Warm air leaves the base of a tensile tester through a 60 × 60 × 25 mm fan of 64 g, which has to hang under the machine's steel bed, close to the slotted rear wall, with its rotor guarded on the inner side against fingers during service. Taking the bed's underside and the fan's inner face as datums, the fan's axis lies 45.5 mm down, its four 4.3 mm holes form a 50 mm square and its bore is 57 mm, in which the rotor's smooth hub stands 2 mm and its blades 4.3 mm behind that face; the bed offers M4 threads 13 mm in front of that face and 20 mm to each side of the axis, the rear wall stands 26 mm behind it and the floor plate 152.5 mm below the bed. Indoor air at 10 to 35 °C passes through, and the yearly need is 300.

One bent sheet both carries the fan and guards it, which saves a separate wire grille. It is 2 mm galvanised steel, laser cut, tumbled and bent once, and needs no coat.

A 21 mm foot goes forward under the bed, where its two screws can be reached from below. The upright hangs 77.5 mm down and is 64 mm wide, so it stands 2 mm past the fan at the sides and at the bottom. With the fan on its rear face, 1 mm remains to the rear wall.

The guard is nine upright slots, 4 mm wide at 6 mm pitch, their lengths following the round bore. The 2 mm bars between them leave about 63% of the bore open to the air. For slots of this width ISO 13857 asks for 2 mm to the moving part, and the hub turns 4 mm and the blades 6.3 mm behind the guard's front. Seven slots, 6 mm wide at 8 mm pitch, would leave about 70% open, but a fingertip can enter them: they ask for 10 mm, and the blades would be 3.7 mm too near.

The fan weighs only 0.6 N, so strength decides nothing here.

The part in CadQuery (millimetres):

```python
"""Fan bracket. Hangs under the bed, holds the fan just inside the housing's grille, and guards its inner side."""

import math
import cadquery as cq

DECK_Z = 202
DECK_T = 2
BED_T = 19.5
BED_TOP = DECK_Z - DECK_T
BED_Z = BED_TOP - BED_T
BRACKET_T = 2
BRACKET_FOOT = 21
FAN_Z = 135
FAN_SIZE = 60
FAN_HOLES = 50
FAN_PLATE = FAN_SIZE / 2 + 2
FAN_BRACKET_SCREWS = [(-20, -13), (20, -13)]
FAN_GUARD_SLOT = 4  # the widest that ISO 13857 allows so near the blades
RIGHT = (1, 0, 0)
FRONT = (0, -1, 0)
CLEAR = {3: 3.4, 3.5: 3.9, 4: 4.5, 5: 5.5, 6: 6.6, 8: 9, 10: 11, 12: 13}  # ISO 273


def angle_section(plane, leg, other, thickness):
    """Sheet bent square, inside radius one thickness; the outer corner lies at the origin and the legs along +x and +y."""
    bend = 2 * thickness
    return (
        cq.Workplane(plane)
        .moveTo(leg, 0)
        .lineTo(leg, thickness)
        .lineTo(bend, thickness)
        .tangentArcPoint((thickness, bend), relative=False)
        .lineTo(thickness, other)
        .lineTo(0, other)
        .lineTo(0, bend)
        .tangentArcPoint((bend, 0), relative=False)
        .close()
    )


def fan_grille(plane, slot):
    grille = plane
    for x in range(-24, 25, 6):
        grille = grille.pushPoints([(x, 0)]).slot2D(round(2 * math.sqrt(28**2 - x**2)), slot, 90)
    return grille


def fan_holes(plane):
    return fan_grille(plane, FAN_GUARD_SLOT).rarray(FAN_HOLES, FAN_HOLES, 2, 2).circle(CLEAR[4] / 2)


bracket = angle_section(
    cq.Plane((0, 0, 0), FRONT, RIGHT), BRACKET_FOOT, BED_Z - FAN_Z + FAN_PLATE, BRACKET_T
).extrude(FAN_PLATE, both=True)
bracket = bracket.cut(fan_holes(cq.Workplane("XZ", origin=(0, 0, FAN_Z - BED_Z))).extrude(BRACKET_T))
bracket = bracket.cut(
    cq.Workplane("XY").pushPoints(FAN_BRACKET_SCREWS).circle(CLEAR[4] / 2).extrude(-BRACKET_T)
)

result = bracket
```
